Two upright webs stiffen the chassis of a 600 kg transport robot and carry its floor. Datum: drive axle's line, y rearward; heights from the floor sheet's top.
- Welded under a flat plate at height 131; inner faces 85 either side of the centreline, a battery between them
- Cross tubes, 60 wide and 30 deep, pass directly under the plate at y = −135 and 350 and support the webs
- Worst load on one web: 3.5 kN at y = 285
- Gussets 5 thick and 70 deep meet the outer face at y = −259 and 241
- Floor sheets screw up from below, M5, 18 outside the inner face, at y = ±95, ±240, ±368
- A Ø104 drive on the axle, 56 up, ends 5 outside the inner face and can sink 10
- 600 a year; one part for both sides is wanted

I bend a 3 mm S355 blank into an angle, 131 high and 760 long, with a 30 mm foot turned outward for the floor's screws. Clinch nuts in the foot save loose nuts that nobody could reach.

The load between its two supports gives 3500 × 420/485 × 65 = 197 N m. On 131 × 3 mm that is 23 MPa, so there is room for three windows of 60 × 70. They sit at y = 0 and ±200, which keeps them clear of the gussets.

The right web is the left one turned round, so everything is symmetrical about the axle. That means four notches for two tubes; the spare pair stays empty. The notches are 60.4 wide, for a slip fit before welding. The foot is cut away for 160 mm in the middle, where the sinking drive would strike it.

CAD program (build123d, mm):

```python
"""Chassis web."""

from build123d import *

CLINCH_NUT = {4: (5.4, 7.9), 5: (6.4, 8.7)}  # self-clinching nuts: hole and body
FLOOR_Z = 31
FLOOR_T = 3
FLOOR_TOP = FLOOR_Z + FLOOR_T
PLATE_Z = 165
WEB_X, WEB_T, WEB_L, WEB_FLANGE, WEB_BEND, WEB_BREAK, WEB_BREAK_H = 85, 3, 760, 30, 3, 160, 10
WEB_SCREW_X, GUARD_SCREWS, FLOOR_SCREWS = 103, (-240, -95), (-368, 95, 240, 368)
WEB_SCREWS = sorted(GUARD_SCREWS + FLOOR_SCREWS)
WEB_WINDOWS, WEB_WINDOW = (-200, 0, 200), (60, 70, 95)
TUBE_W = 60
TUBE_H = 30
TUBE_NOTCH = TUBE_W + 0.4
CASTOR_Y = 350
PIVOT_Y = -135
WEB_H = PLATE_Z - FLOOR_TOP
WEB_NOTCHES = [e * y for e in (-1, 1) for y in (-PIVOT_Y, CASTOR_Y)]


def angle_section(foot, height, thickness, bend):
    """A bent angle on Plane.XZ: upright at x = 0 to thickness, the foot toward +x."""
    with BuildSketch(Plane.XZ) as section:
        Polygon((0, 0), (foot, 0), (foot, thickness), (thickness, thickness), (thickness, height), (0, height), align=None)
        fillet(section.vertices().sort_by_distance((thickness, thickness, 0))[0], bend)
        fillet(section.vertices().sort_by_distance((0, 0, 0))[0], bend + thickness)
    return section.sketch


with BuildPart() as web:
    extrude(angle_section(WEB_FLANGE, WEB_H, WEB_T, WEB_BEND), WEB_L / 2, both=True)
    with BuildSketch(Plane.YZ):
        with Locations(*[(y, WEB_H) for y in WEB_NOTCHES]):
            Rectangle(TUBE_NOTCH, 2 * TUBE_H)
        with Locations(*[(y, WEB_WINDOW[2] - FLOOR_TOP) for y in WEB_WINDOWS]):
            RectangleRounded(*WEB_WINDOW[:2], 15)
        Rectangle(WEB_BREAK, 2 * WEB_BREAK_H)  # the flange is broken where the wheel drive swings
    extrude(amount=WEB_FLANGE, mode=Mode.SUBTRACT)
    with Locations(*[(WEB_SCREW_X - WEB_X, y, 0) for y in WEB_SCREWS]):
        Hole(CLINCH_NUT[5][0] / 2, 2 * WEB_T)

result = web.part
```
